Each stick of a toy controller needs two switches and a return spring, and this part is to do both jobs. Two go in each controller, so 200,000 a year.

Heights are from the circuit board's top; the stick's tilt axis lies 1.7 mm above it, along x.

- The stick has two feet, 2.4 mm across with rounded edges, at y = ±4.6 mm and 5.0 mm high when centred. It tilts 15° each way to its own stop.
- Under each foot the board has a pair of contact lands. They are to be bridged by a carbon pill, 2.8 × 0.5 mm, which we buy.
- The board is 1.6 mm thick, with 1.3 mm holes at x = ±2.8 mm, y = 0.
- The stick's rim leaves a free circle 25 mm across on the board.

It should centre the stick without play, and last for years of thumb work indoors.

Silicone can be spring and switch carrier at once, and it keeps its stretch over many presses. The mat is compression moulded with the pills laid in, so they need no gluing.

At full tilt a foot drops 3.3 × (1 − cos 15°) + 4.6 × sin 15° = 1.3 mm and walks 0.7 mm outwards. So each plunger has a flat top 4 mm across, and the pill hangs 0.9 mm over the board, to close before the stick's stop. The tops stand at 5.2 mm, 0.2 mm above the feet, so both domes are slightly pressed at rest and centre the stick without play.

Each plunger hangs on a conical web about 0.65 mm thick, which folds as the foot comes down. A 1 mm base, 18.2 × 9 mm, joins the two domes and sits well inside the stick's rim. It lies flat on the board all round each dome, and a dome pressed until its pill closes loses over a third of the room for the air under it. With no way out for that air, the dome could lift the base or cling to the board like a sucker, and then it wouldn't centre the stick reliably. So a channel 1 mm wide and 0.3 mm deep runs in the base's underside from the inside of each dome to the nearer end of the base.

Two 1.4 mm pegs squeeze into the board's 1.3 mm holes and stand out 0.4 mm below. They hold the mat in place during assembly.

The part in CadQuery (millimetres):

```python
"""Stick mat."""

import cadquery as cq

STICK_FEET = 4.6
DOME_D, DOME_H, DOME_PEGS, DOME_PEG = 9, 5.2, 2.8, 1.4
PILL_D = 2.8
PILL_T = 0.5
PILL_GAP = 0.9
VENT_W, VENT_H = 1, 0.3  # of the air channels under the base
TRANSMITTER_T = 1.6

pitch = 2 * STICK_FEET  # of the domes

mat = (
    cq.Workplane("XY")
    .slot2D(pitch + DOME_D, DOME_D, 90)
    .pushPoints([(0, pitch / 2), (0, -pitch / 2)])
    .circle(3)
    .extrude(1)
)
for y in (pitch / 2, -pitch / 2):
    dome = (
        cq.Workplane("XZ", origin=(0, y, 0))
        .polyline([(2.8, 0), (3.3, 0), (3.3, 1), (2.1, 2.7), (2, DOME_H), (0, DOME_H), (0, PILL_GAP + PILL_T), (PILL_D / 2, PILL_GAP + PILL_T), (1.5, 2.4), (2.8, 0.6)])
        .close()
        .revolve(360, (0, 0), (0, 1))
    )
    mat = mat.union(dome)

pegs = (
    cq.Workplane("XY")
    .pushPoints([(DOME_PEGS, 0), (-DOME_PEGS, 0)])
    .circle(DOME_PEG / 2)
    .extrude(-(TRANSMITTER_T + 0.4))
)
mat = mat.union(pegs)

end = (pitch + DOME_D) / 2
# air channels, from the inside of each dome to the nearer end of the base
vents = cq.Workplane("XY").pushPoints([(0, end), (0, -end)]).box(VENT_W, 5, 2 * VENT_H)
mat = mat.cut(vents)

result = mat
```
